Please design the piston for a short double-acting cylinder: 28 mm bore, 4 mm stroke, 2 to 8 bar. Heights start at the cylinder floor, on which the piston stops.

A hardened rod, 6.98 mm in diameter, comes up through the floor. Its last 2.5 mm is free for the piston, and it has an M3 thread and a seal in a 5.5 mm seat in its end. A chamfer leaves the end face 6.48 mm wide. The piston is held by an ISO 7380 M3 × 8 screw, whose head is 5.7 mm wide and 1.65 mm high. The rod is not guided in the floor. A split guide ring, 26.4 mm inside, 27.94 mm outside and 1.2 mm wide, centres the piston.

Air enters through the bore wall between 0.1 and 0.7 mm, and again from 9.0 mm up; the seal must reach neither. The bore is 28 mm wide only up to 8.2 mm, then widens to 28.8 mm at 9.0 mm; the seal must bear below that ramp. With the piston raised, the cover leaves room up to 9.3 mm, and up to 11 mm within a 25 mm circle.

The piston also carries a magnet ring, 23 × 17 × 1.5 mm, for switches. It pushes with 493 N and pulls with 462 N. Batches add up to 1,500 a year.

Nothing here needs steel, and a light piston hits its stop less hard, so I turn it from 7075-T6. Lands, grooves and rod pilot come from one chucking, which keeps them concentric.

The rim is 27.7 mm wide, 0.15 mm clear of the bore all round, so only the guide ring and the seal touch it. The seal groove is centred 3.4 mm up. Its 1.5 mm cord is squeezed by 17% and stays between the two air inlets over the whole stroke. With the piston raised, the groove ends at 8.3 mm, but the middle of the cord bears at about 7.5 mm, 0.7 mm below the ramp.

A stop ring 12 mm wide and 0.2 mm high holds the rest of the face off the floor. Air from the low inlet can then spread under the piston and lift it.

The rod's end bears on about 9 mm² of the pilot's bottom: 493 / 9.2 = 54 MPa before the screw's preload. The screw head sinks 1.8 mm into the hub, which also centres the magnet. The piston is 6.4 mm high. When raised, it leaves 0.6 mm under the cover at the hub and 0.4 mm at the rim.

The model, in build123d:

```python
"""Piston."""

from build123d import *

EDGE = 0.25  # chamfer on machined edges
OUTWARD = (Align.MIN, Align.CENTER)
BORE_D = 28
ROD_D = 7
GROOVE_W = 1.3
PILOT_DEPTH = 2.5
PISTON_PLAY, STOP_D, STOP_H, RIM_H = 0.3, 12, 0.2, 4.7  # only the guide ring and the seal touch the bore
PISTON_GROOVE_D, PISTON_GROOVE_W, PISTON_GROOVE_Z = 25.5, 1.8, 3.4
RING_BORE = 26.4
RING_Z = 1.35
MAGNET_BORE = 17
MAGNET_H = 1.5
GLUE_GAP = 0.1
PISTON_H = STOP_H + RIM_H + MAGNET_H
PISTON_CLEAR_D, PISTON_SINK_D, PISTON_SINK_DEPTH = 3.2, 7, 1.8

rim, hub, shoulder = (BORE_D - PISTON_PLAY) / 2, (MAGNET_BORE - GLUE_GAP) / 2, STOP_H + RIM_H
with BuildPart() as piston:
    with BuildSketch(Plane.XZ):
        Polygon((0, PILOT_DEPTH), (ROD_D / 2, PILOT_DEPTH), (ROD_D / 2, EDGE), (ROD_D / 2 + EDGE, 0), (STOP_D / 2, 0),
                (STOP_D / 2 + STOP_H, STOP_H), (rim - EDGE, STOP_H), (rim, STOP_H + EDGE), (rim, shoulder - EDGE),
                (rim - EDGE, shoulder), (hub, shoulder), (hub, PISTON_H - EDGE), (hub - EDGE, PISTON_H),
                (0, PISTON_H), align=None)
        with Locations((PISTON_GROOVE_D / 2, PISTON_GROOVE_Z)):
            Rectangle(rim, PISTON_GROOVE_W, align=OUTWARD, mode=Mode.SUBTRACT)
        with Locations((RING_BORE / 2, RING_Z)):
            Rectangle(rim, GROOVE_W, align=OUTWARD, mode=Mode.SUBTRACT)
    revolve(axis=Axis.Z)
    with Locations((0, 0, PISTON_H)):
        CounterBoreHole(PISTON_CLEAR_D / 2, PISTON_SINK_D / 2, PISTON_SINK_DEPTH)

result = piston.part
```
